Please design the sheet from which we stack the armature core of a 12 V trolling motor. The stack is 100 mm long, and we need 30,000 stacks a year.

It is pressed on a knurled 12 mm shaft of non-magnetic stainless steel. It turns inside two magnets whose inner faces lie on a 63.4 mm circle, each spanning 124 degrees. The gap should be 0.6 to 0.8 mm. Each pole gives about 2.35 mWb. The commutator has 12 bars, and the winding has 12 coils of 8 turns, each turn being two 1.5 mm wires side by side. They are laid in from outside, over slot liners.

Top speed is 1,200 rpm with two poles, so the iron sees only 20 Hz. Keep iron below about 1.8 T. Cost matters more here than the last few watts.

At 20 Hz eddy losses are small, so I use 1 mm DC01 rather than thin electrical steel. It costs less and needs only 100 sheets a stack. That is still three million a year, so the sheet is stamped.

The outside is 62 mm, for a 0.7 mm gap. The bore is 11.9 mm, a press fit on the knurled shaft.

Twelve slots match the commutator. They widen outward, so the teeth between them stay nearly parallel, 3.3 to 3.4 mm wide. About four teeth lie under a pole, and 2.35 mWb through them gives roughly 1.7 T. Below the slots 7.5 mm of iron remains. Half the flux through 7.5 x 100 mm is 1.6 T. The shaft can't help there, as it is non-magnetic.

Each slot has about 117 mm², and its 32 wires hold 57 mm² of copper, which leaves room for liners and enamel. The mouth is 2.5 mm wide: a 1.5 mm wire passes, and the tooth tips keep the coils in.

The model, in FreeCAD:

```python
"""Lamination."""

import FreeCAD as App
import Part
from FreeCAD import Vector

CORE_D = 62
CORE_BORE = 11.9
LAMINATION_T = 1
SLOTS = 12
SLOT = [(13.5, 1.9), (27.5, 5.6), (29.2, 1.25)]  # radius and half width of a winding slot


def lamination_slot():
    half = [*SLOT, (CORE_D / 2 + 2, SLOT[-1][1])]
    return [Vector(r, -w, 0) for r, w in half] + [Vector(r, w, 0) for r, w in half[::-1]]


lamination = Part.makeCylinder(CORE_D / 2, LAMINATION_T).cut(
    Part.makeCylinder(CORE_BORE / 2, LAMINATION_T)
)

points = lamination_slot()
outline = Part.makePolygon(points + points[:1])
slot = Part.Face(outline).extrude(Vector(0, 0, LAMINATION_T))
for i in range(SLOTS):
    lamination = lamination.cut(slot.rotated(Vector(0, 0, 0), Vector(0, 0, 1), i * 360 / SLOTS))

result = lamination
Part.show(result)
```
